Each load wheel of a two-tonne carrier turns on a fixed axle across a hollow beam. One axle should serve both kinds of wheel.

Distances are from the beam's centre, to either side.

- Wheel bearings of 40 mm bore, centred at ±61 mm on one wheel and ±137 mm on the other.
- Wheel load to design for, on an uneven floor: 16.5 kN on the first kind, 14.7 kN on the second.
- Sleeves of 40.1 mm bore carry the axle at its ends, over the last 36 mm up to ±184.5. They measure 50.8 mm outside and sit in 51.1 mm holes in side plates whose outer faces are at ±185.
- A keeper 6.35 mm thick, with a 34.3 mm hole, is screwed to each outer face and holds the axle lengthwise.
- Nothing may stand out more than 12 mm from the side plates.
- The axle must be drawn out sideways with the wheel still in the beam.
- 40 a year; wet chips.

The first wheel decides, because its bearings sit far in from the side plates. Each takes 8.25 kN, 119 mm inside the plate's middle, which bends the axle with 0.98 kN m. A 40 mm bar has a section modulus of 6,283 mm³, so the stress is 156 MPa. I choose 42CrMo4, hardened and tempered, which leaves ample room for shocks.

The body is ground to 39.98 mm over its full 369 mm, so it slides through bearings and sleeves from either side. At each end a 33 mm spigot, 10 mm long, enters the keeper's hole. The shoulder behind it stops against the keeper, with 0.5 mm of play at each end, and the spigot stands 9.5 mm out from the side plate.

The spigot must stay clear of the keeper. At 34 mm it would have 0.15 mm of room all round, but the axle can shift 0.21 mm off centre in sleeve and plate, so the keeper's screws would take wheel load before the side plate does. At 33 mm it has 0.65 mm of room.

After years in wet chips the axle will not come out by hand, so each end has an M8 thread 20 mm deep for a puller. It is turned from both ends, then blackened.

CAD program (OpenSCAD, mm):

```openscad
// Axle.

$fn = 96;
eps = 0.01;

END_PLAY = 0.5;
HALF_WIDTH = 1045;
BEAM_INNER = 675;
BEAM_Y = (BEAM_INNER + HALF_WIDTH) / 2;
AXLE_D = 40;
SPIGOT_D = 33;  // clear of the keeper's 34.3 hole, so that its screws take no wheel load
AXLE_HALF = HALF_WIDTH - BEAM_Y - END_PLAY;
SIDES = [-1, 1];

// A hole that ends in a drill's point.
module blind(d, depth) {
    rotate_extrude()
        polygon([
            [0, -depth - 0.3 * d],
            [d / 2, -depth],
            [d / 2, eps],
            [0, eps]
        ]);
}

// (radius, z) points
AXLE_END = [
    [AXLE_D / 2 - 0.01, AXLE_HALF - 1],
    [AXLE_D / 2 - 1, AXLE_HALF],
    [SPIGOT_D / 2, AXLE_HALF],
    [SPIGOT_D / 2, AXLE_HALF + 9],
    [SPIGOT_D / 2 - 1, AXLE_HALF + 10],
    [0, AXLE_HALF + 10]
];
AXLE_PROFILE = concat(
    [for (i = [len(AXLE_END) - 1 : -1 : 0]) [AXLE_END[i][0], -AXLE_END[i][1]]],
    AXLE_END
);
AXLE_PULLER = [8, 20];  // thread and depth

module axle() {
    difference() {
        rotate_extrude()
            polygon(AXLE_PROFILE);
        for (k = SIDES)
            translate([0, 0, k * (AXLE_HALF + 10)])
                rotate([k < 0 ? 180 : 0, 0, 0])
                    blind(AXLE_PULLER[0], AXLE_PULLER[1]);
    }
}

axle();
```
